The front of a robot wrist needs closing, and its main bearing needs holding in. The bearing is 86 mm outside; its outer ring's front face is the datum, and its inner ring is 75 mm across there. The wrist's front face lies 0.8 mm behind the datum, with a gasket between. It is rounded at 53 mm radius and reaches y 58 on one side, where a gear pocket 22 mm wide at y 45 must be covered too. It has six M3 threads on a 96 mm circle, the first at 30°, and two 3 mm pins on a 110 mm circle at 45° and 225°, in lugs 12 mm wide, standing 4.2 mm past the datum. Angles run from +y, anticlockwise as seen from the front. A 75 mm shaft turns through the middle and needs a 75 × 85 × 5 lip seal, true to the bearing. A 94 mm flange turns 10 mm in front of the datum. The torch tilts the bearing with up to 43 N m. Grease inside, spatter outside; 300 a year.

A flat cover with accurate holes is quickest milled from plate, so I use 8 mm 6061, painted. That leaves 2 mm to the turning flange, and the M3 heads are sunk so that nothing stands out.

The back face bears on the bearing's outer ring from the 81 mm bore outward. It clears the inner ring and squeezes the gasket to 0.8 mm beside it. Tilt loads the worst screw with about 4 × 43 / (6 × 0.096) = 300 N, which is little for an M3.

The lip seal sits in an 85 mm seat, 5 mm deep from the front. Screws in clearance holes wouldn't centre it, so two reamed holes take the wrist's pins. They are blind, 4.8 mm deep, and let no grease out. The outline follows the wrist and grows round lobes over the pins.

The model, in FreeCAD:

```python
"""Nose cap. Its back face lies on the datum, z = 0, and its front looks to +z; x here is the wrist's y."""

import math
import FreeCAD as App
import Part
from FreeCAD import Vector

Z = Vector(0, 0, 1)
V = Vector
LEAD = 0.6  # lead-in chamfer of seats
CLEAR = {3: 3.4}  # ISO 273 medium
DRILL_POINT = 140


def polar(radius, angle):
    a = math.radians(angle)
    return V(radius * math.cos(a), radius * math.sin(a), 0)


def bolt_circle(pcd, count, first=0):
    return [polar(pcd / 2, first + k * 360 / count) for k in range(count)]


WRIST_R = 53
EAR_FAR = 58
NOSE_SPOTS = bolt_circle(96, 6, 30)
NOSE_DOWELS, NOSE_LUG_D = bolt_circle(110, 2, 45), 12  # centre the cap's seal
NOSE_CAP_THICK, NOSE_CAP_SEAT = 8, 4.7
NOSE_FILLET = 5.5  # between the lugs and the rim


def arc(centre, radius, start, end):
    """The shorter arc from start to end."""
    middle = centre + (start + end - centre * 2).normalize() * radius
    return Part.Arc(start, middle, end).toShape()


def lugged_end(centre, lug, start, end):
    """A round end of the outline, counterclockwise from start to end, with a lug blended into it."""
    lug_r = NOSE_LUG_D / 2
    reach, rim, near = (lug - centre).Length, WRIST_R + NOSE_FILLET, lug_r + NOSE_FILLET
    middle = math.degrees(math.atan2(lug.y - centre.y, lug.x - centre.x))
    swing = math.degrees(math.acos((reach**2 + rim**2 - near**2) / (2 * reach * rim)))
    blends = [centre + polar(rim, middle + side * swing) for side in (-1, 1)]
    on_rim = [centre + (p - centre) * (WRIST_R / rim) for p in blends]
    on_lug = [lug + (p - lug) * (lug_r / near) for p in blends]
    return [
        arc(centre, WRIST_R, start, on_rim[0]),
        arc(blends[0], NOSE_FILLET, on_rim[0], on_lug[0]),
        arc(lug, lug_r, on_lug[0], on_lug[1]),
        arc(blends[1], NOSE_FILLET, on_lug[1], on_rim[1]),
        arc(centre, WRIST_R, on_rim[1], end),
    ]


def nose_cap_sketch():
    left, right = V(0, 0, 0), V(EAR_FAR - WRIST_R, 0, 0)
    up = V(0, WRIST_R, 0)
    edges = [
        Part.makeLine(left - up, right - up),
        *lugged_end(right, NOSE_DOWELS[0], right - up, right + up),
        Part.makeLine(right + up, left + up),
        *lugged_end(left, NOSE_DOWELS[1], left + up, left - up),
    ]
    return Part.Face(Part.Wire(edges))


def make_nose_cap():
    cap = nose_cap_sketch().extrude(Z * NOSE_CAP_THICK)

    # bore
    cuts = [Part.makeCylinder(81 / 2, NOSE_CAP_THICK + 1, Z * -0.5)]

    # seal seat
    seat = Part.makeCylinder(85 / 2, 5 - LEAD, Z * 3)
    lead_in = Part.makeCone(85 / 2, 85 / 2 + LEAD, LEAD, Z * (NOSE_CAP_THICK - LEAD))
    cuts += [seat, lead_in]

    # screws
    for p in NOSE_SPOTS:
        cuts.append(Part.makeCylinder(CLEAR[3] / 2, NOSE_CAP_THICK, p))
        cuts.append(Part.makeCylinder(6 / 2, NOSE_CAP_THICK - NOSE_CAP_SEAT, p + Z * NOSE_CAP_SEAT))

    # dowels
    drilled = 4.8 + 1
    tip = (3 - 0.15) / 2 / math.tan(math.radians(DRILL_POINT / 2))
    for p in NOSE_DOWELS:
        cuts.append(Part.makeCylinder(3 / 2, drilled, p))
        cuts.append(Part.makeCone(3 / 2, 0, tip, p + Z * drilled))

    for cutter in cuts:
        cap = cap.cut(cutter)
    return cap.removeSplitter()


result = make_nose_cap()
Part.show(result)
```
